Please design the robot's upper shell, 100,000 a year. Datum: the floor under the robot's centre, x to its left, y to the rear, z up. It stands on eight chassis posts with tops at z 62, at (±32, −141), (±76, −47), (±158, 24) and (±62.5, 149); 2.9 mm screws come up through them. Ahead of y −12.5 a bumper forms the outside. Its lip, of inner radius 163, slides 3.5 mm aft over the shell at z 74.3. Behind it the shell covers the chassis edge, radius 169.9, down to z 18. A bin 106 wide, with its top at z 66.4, pulls out at the rear. The blower blows aft between x −93 and −70. A plate of radius 158.8 and a panel 218 × 152 lie on top, undersides at z 76. A 96 mm turret passes through the middle. A post for an infrared receiver is glued into the rear rim at (0, 162.5): its shoulder sits at z 78.2, and its spigot, 12.9 mm across, reaches down to z 74. Three boards with lamps and four key switches hang below. Owners lift the 3 kg robot by this shell.

One ABS moulding carries plate, panel, keys and boards, so they share one datum with the turret's opening. The deck is 2.5 mm thick with its top at z 74, and ribs bring plate and panel to 76.

The front half ends as a plain ledge of radius 164.8, so the bumper's lip overlaps it by 1.8 mm and slides freely. The skirt starts at y −6, more than 6 mm behind the bumper's end, which leaves room for its 3.5 mm.

The rear rim would be 8.5 mm thick if solid. It is cored from below and keeps 3.2 mm on top, which avoids sink marks. Eight bosses reach down 9.5 mm to the posts and take the screws from below, out of sight.

Slides form the bin's opening, 108.4 mm wide, and nine vents of about 3 × 24 mm, some 600 mm² in all. Gussets at the skirt's ends lean by 3.5 degrees, so the mould's halves close there without rubbing.

CAD program (CadQuery, mm):

```python
"""Top cover."""

from math import cos, radians, sin, sqrt, tan
import cadquery as cq

R = 172.5
WALL, THIN = 2.5, 2.0
DRAFT, DEEP, SHUT_OFF = 1.0, 0.6, 3.5  # degrees: usual, on deep walls, and where a mould's parting steps
COVE = 1.2
SEAM, PLAY = 0.3, 0.2
LEAD = 0.3  # lead-in chamfer of bores and pins
PILOT_3 = 1.15
PILOT_2, CLEAR_2 = 0.85, 1.2  # radii of pilot and clearance holes for 2.2 screws
SIDES = (1, -1)
HEM = 18
DECK_UNDER = 71.5
DECK = 74
PLATE_UNDER = 76
RIM_TOP = 80
RIM_R = 163
LEDGE_R = 164.8
PANEL_X, PANEL_Y, PANEL_CORNER = 109, 76, 30
WELL_BORE = 48.6
POWER_Y = -133
KEY_Y = 117
KEY_PITCH = 29
KEY_XS = (-KEY_PITCH, 0, KEY_PITCH)
POST_Y, POST_R, POST_SEAT = 162.5, 9.6, 78.2
SKIRT_END, SKIRT_IN = -6, 170.2
PLATE_SCREWS = [(s * x, y) for x, y in ((56, -134), (118, -85), (133, 57), (86, 116)) for s in SIDES]
PANEL_HOOK_X, PANEL_HOOK_Y, PANEL_CATCH = 76, 70, 69
TOP_BOARD = 69.2  # underside of the three boards under the deck
KEY_BOARD_SCREWS = [(x, KEY_Y) for x in (-43, -14.5, 14.5, 52)]
POWER_BOARD_SCREWS = [(s * 18, POWER_Y) for s in SIDES]
RING_SCREW_R, RING_SCREW_ANGLES, RING_LAMP_R, RING_LAMPS = 59, (30, 150, 270), 52, 6
VENT_XS, VENT_LOW, VENT_HIGH = range(-110, -66, 5), 36, 60
COVER_POSTS = [(s * x, y) for x, y in ((32, -141), (76, -47), (158, 24), (62.5, 149)) for s in SIDES]
COVER_POST_TOP = 62
BIN_X = 53
BIN_HIGH = 63
BIN_KNEE = 140
GASKET_GAP = 1.4


def polar(r, angle):
    return r * cos(radians(angle)), r * sin(radians(angle))


def lean(height, draft=DEEP):
    return height * tan(radians(draft))


def block(x0, x1, y0, y1, start, end, draft=0):
    """A block from start to end, narrowing by the draft."""
    return (
        cq.Workplane("XY", origin=((x0 + x1) / 2, (y0 + y1) / 2, start))
        .rect(x1 - x0, y1 - y0)
        .extrude(end - start, taper=draft)
    )


def turned(*profile):
    """A profile of (r, z), revolved about z."""
    return cq.Workplane("XZ").polyline(profile).close().revolve(360, (0, 0, 0), (0, 1, 0))


def pegs(places, r, start, end, draft=0):
    """Round pegs or holes from start to end, narrowing by the draft."""
    return cq.Workplane("XY", origin=(0, 0, start)).pushPoints(places).circle(r).extrude(end - start, taper=draft)


def pilots(places, r, mouth, end):
    """Drafted holes with a lead-in chamfer at their mouth."""
    hole = turned(
        (0, mouth),
        (r + LEAD, mouth),
        (r, mouth + LEAD),
        (r - lean(end - mouth - LEAD), end),
        (0, end),
    ).val()
    return cq.Workplane("XY").pushPoints(places).eachpoint(lambda loc: hole.moved(loc))


RING_SCREWS = [polar(RING_SCREW_R, a) for a in RING_SCREW_ANGLES]
LID_UNDER = BIN_HIGH + GASKET_GAP
BIN_TOP = LID_UNDER + THIN

# Deck, rim and skirt
skirt_top = SKIRT_IN - lean(DECK_UNDER - HEM)
profile = cq.Sketch().polygon(
    [
        (WELL_BORE, DECK_UNDER),
        (skirt_top, DECK_UNDER),
        (SKIRT_IN, HEM),
        (R + 0.1, HEM),
        (R - 0.5, 76),
        (169, RIM_TOP),
        (RIM_R + 0.3, RIM_TOP),
        (RIM_R - 1, DECK),
        (WELL_BORE, DECK),
        (WELL_BORE, DECK_UNDER),
    ]
)
for x, z, r in (
    (skirt_top, DECK_UNDER, COVE),
    (R - 0.5, 76, 2),
    (169, RIM_TOP, 1.5),
    (RIM_R + 0.3, RIM_TOP, 0.8),
):
    profile = profile.reset().vertices(cq.selectors.NearestToPointSelector((x, z, 0))).fillet(r)
cover = cq.Workplane("XZ").placeSketch(profile.reset()).revolve(360, (0, 0, 0), (0, 1, 0))

# The gussets at the skirt's ends give the mould's parting a leaning edge to follow
gussets = turned(
    (SKIRT_IN, HEM),
    (skirt_top, DECK_UNDER),
    (SKIRT_IN - lean(DECK_UNDER - HEM, SHUT_OFF), DECK_UNDER),
).intersect(block(-200, 200, SKIRT_END - 2, SKIRT_END + WALL, DECK_UNDER, HEM, DEEP))
cover = cover.union(gussets)

# The front half is a plain ledge for the bumper's lip
front = block(-200, 200, -200, SKIRT_END + lean(RIM_TOP - HEM), RIM_TOP + 1, HEM - 1, DEEP)
cover = cover.cut(front.cut(pegs([(0, 0)], LEDGE_R, DECK_UNDER - 1, DECK)))

# The rim is cored from below
core_low, core_high, core_draft = DECK_UNDER - COVE, 76.8, 4
core_lean = lean(core_high - core_low, core_draft)
core = turned(
    (165.4, core_low),
    (169.3, core_low),
    (169.3 - core_lean, core_high),
    (165.4 + core_lean, core_high),
).intersect(
    cq.Workplane("XY", origin=(0, 0, core_low))
    .polyline([(0, 0), polar(300, -0.7), polar(300, 87)])
    .close()
    .extrude(core_high - core_low, taper=core_draft)
)
cover = cover.cut(core).cut(core.mirror("YZ"))

post = [(0, POST_Y)]
cover = (
    cover.union(pegs(post, POST_R - 0.5, DECK_UNDER + 1, POST_SEAT, DRAFT))
    .cut(pegs(post, POST_R - 0.7, RIM_TOP + 1, POST_SEAT, DRAFT))
    .cut(pegs(post, 6.55, POST_SEAT, DECK_UNDER - 1, DRAFT))
)

# Bin opening and exhaust vents
cover = cover.cut(block(-BIN_X - 1.2, BIN_X + 1.2, 150, 250, HEM - 1, BIN_TOP + 0.5, DEEP))
vent = cq.Sketch().rect(3.1, VENT_HIGH - VENT_LOW).vertices().fillet(1.3).reset()
for x in VENT_XS:
    cover = cover.cut(
        cq.Workplane("XZ", origin=(x, sqrt(R**2 - x**2) + 2, (VENT_LOW + VENT_HIGH) / 2))
        .placeSketch(vent)
        .extrude(10, taper=DRAFT)
    )

# Ribs that carry the plate and the panel
panel_rib = (
    block(-PANEL_X - 1.2, PANEL_X + 1.2, -PANEL_Y - 1.2, PANEL_Y + 1.2, DECK, PLATE_UNDER)
    .edges("|Z")
    .fillet(PANEL_CORNER + 1.2)
    .cut(
        block(-PANEL_X + 1, PANEL_X - 1, -PANEL_Y + 1, PANEL_Y - 1, DECK, PLATE_UNDER)
        .edges("|Z")
        .fillet(PANEL_CORNER - 1)
    )
)
cover = cover.union(panel_rib)
for x, y in ((92.7, -112), (PANEL_X, -94), (PANEL_X, 96)):
    cover = cover.union(block(-x, x, y - 0.7, y + 0.7, DECK, PLATE_UNDER))
for x, y0, y1 in ((64, -112, 96), (92, -112, 96), (130, -55, 48)):
    for s in SIDES:
        cover = cover.union(block(s * x - 0.7, s * x + 0.7, y0, y1, DECK, PLATE_UNDER))

# Bosses for the chassis, cups for the plate's screws, catches for the panel, guides for the bin
cover = cover.union(pegs(COVER_POSTS, 3.3, DECK_UNDER, COVER_POST_TOP, DRAFT)).cut(
    pilots(COVER_POSTS, PILOT_3, COVER_POST_TOP, DECK_UNDER + 0.5)
)
cover = (
    cover.union(pegs(PLATE_SCREWS, 4.2, DECK_UNDER, DECK_UNDER - THIN))
    .cut(pegs(PLATE_SCREWS, 2.7, DECK, DECK_UNDER))
    .cut(pegs(PLATE_SCREWS, CLEAR_2, DECK_UNDER, DECK_UNDER - THIN))
)
cover = cover.union(
    cq.Workplane("XY", origin=(0, 0, DECK_UNDER))
    .rarray(2 * PANEL_HOOK_X, 2 * PANEL_HOOK_Y, 2, 2)
    .rect(12, 6.4)
    .extrude(PANEL_CATCH - DECK_UNDER)
).cut(
    cq.Workplane("XY", origin=(0, 0, DECK))
    .rarray(2 * PANEL_HOOK_X, 2 * PANEL_HOOK_Y, 2, 2)
    .rect(9, 3.4)
    .extrude(PANEL_CATCH - DECK, taper=DRAFT)
)
for y0, y1 in ((68, 104), (130, 157)):
    guide = block(46, 47.5, y0, y1, DECK_UNDER, BIN_TOP + SEAM, DRAFT)
    cover = cover.union(guide).union(guide.mirror("YZ"))
# keeps the sliding bin off its seal
cover = cover.union(block(-BIN_X - 2, -BIN_X - PLAY, 68, BIN_KNEE, DECK_UNDER, LID_UNDER, DRAFT))

# Seats of the three boards, with openings for keys and lamps
board_screws = KEY_BOARD_SCREWS + POWER_BOARD_SCREWS + RING_SCREWS
cover = (
    cover.union(pegs(board_screws, 2.4, DECK_UNDER, TOP_BOARD + 1))
    .union(pegs(board_screws, 2.2, DECK, PLATE_UNDER))
    .cut(pilots(board_screws, PILOT_2, TOP_BOARD + 1, PLATE_UNDER))
)
cover = cover.cut(pegs([(x, KEY_Y) for x in KEY_XS] + [(0, POWER_Y)], 6, DECK, DECK_UNDER))
cover = cover.cut(
    cq.Workplane("XY", origin=(0, 0, DECK))
    .polarArray(RING_LAMP_R, 0, 360, RING_LAMPS)
    .circle(2)
    .extrude(DECK_UNDER - DECK)
)

result = cover
```
